A depth camera looks out through the painted steel nose of a robot. The cut edge needs a trim that also holds the camera's window. 300 a year.

Datum: the skin's outer face; depths go inward.
- Skin 1.9 mm thick, with a round-ended slot of 87 × 23.5 mm.
- The trim is fitted from outside and may stand out by 3 mm at most.
- Window: 2 mm acrylic, a round-ended slot shape of 81.6 × 18.1 mm, put in from outside and set back from the trim's face.
- Camera face 7.2 mm deep, on the slot's centre. Its lenses are 9 mm wide and lie 1 mm behind that face, the outer ones 28 mm from the middle.
- From each lens centre the view must stay free to at least 35° up and down.
- No load but cleaning. Indoors.

The view limits how deep and narrow this ring may be. It stands out 2 mm, so its front edge is 10.2 mm from the lenses. With 9.25 mm of half-height there, about 42° stays free up and down.

The flange is 91 × 27.5 mm and covers the cut edge by 2 mm all round. Behind it a collar of 86.4 × 22.9 mm enters the slot with 0.3 mm a side, to centre the ring while the glue sets. Powder printing may leave the collar 0.15 mm a side too large, and the paint on ring and slot takes about 0.12 mm more. Together that is 0.27 mm, so with only 0.15 mm a side many rings would jam.

The window lies in a pocket with 0.2 mm round it, glued to a ledge 1.5 mm wide and 2 mm thick. Its face ends 1.5 mm below the rim, so a cloth or a wall meets the rim first.

Thin steps on both sides and 300 pieces a year suit nylon powder printing, which needs no tool. The ring is smoothed and painted, with a 1 mm radius on its outer edge.

The part in build123d (millimetres):

```python
"""Camera bezel, pushed into the skin from outside. z = 0 is the skin's outer face and z points outward, so depths are negative."""

from build123d import *

BEZEL_W = 91
BEZEL_H = 27.5
BEZEL_RIM = 4.5
CUT = Mode.SUBTRACT

with BuildPart() as part:
    with BuildSketch():
        SlotOverall(BEZEL_W, BEZEL_H)
    extrude(amount=2)
    fillet(part.edges().group_by(Axis.Z)[-1], 1)
    with BuildSketch():
        SlotOverall(BEZEL_W - 4.6, BEZEL_H - 4.6)  # 0.3 a side in the skin's slot, for print tolerance and paint
    extrude(amount=-3.5)
    with BuildSketch(Plane.XY.offset(-1.5)):
        SlotOverall(BEZEL_W - 2 * BEZEL_RIM, BEZEL_H - 2 * BEZEL_RIM)
    extrude(amount=4, mode=CUT)
    with BuildSketch():
        SlotOverall(BEZEL_W - 2 * BEZEL_RIM - 3, BEZEL_H - 2 * BEZEL_RIM - 3)
    extrude(amount=-4, mode=CUT)

result = part.part
```
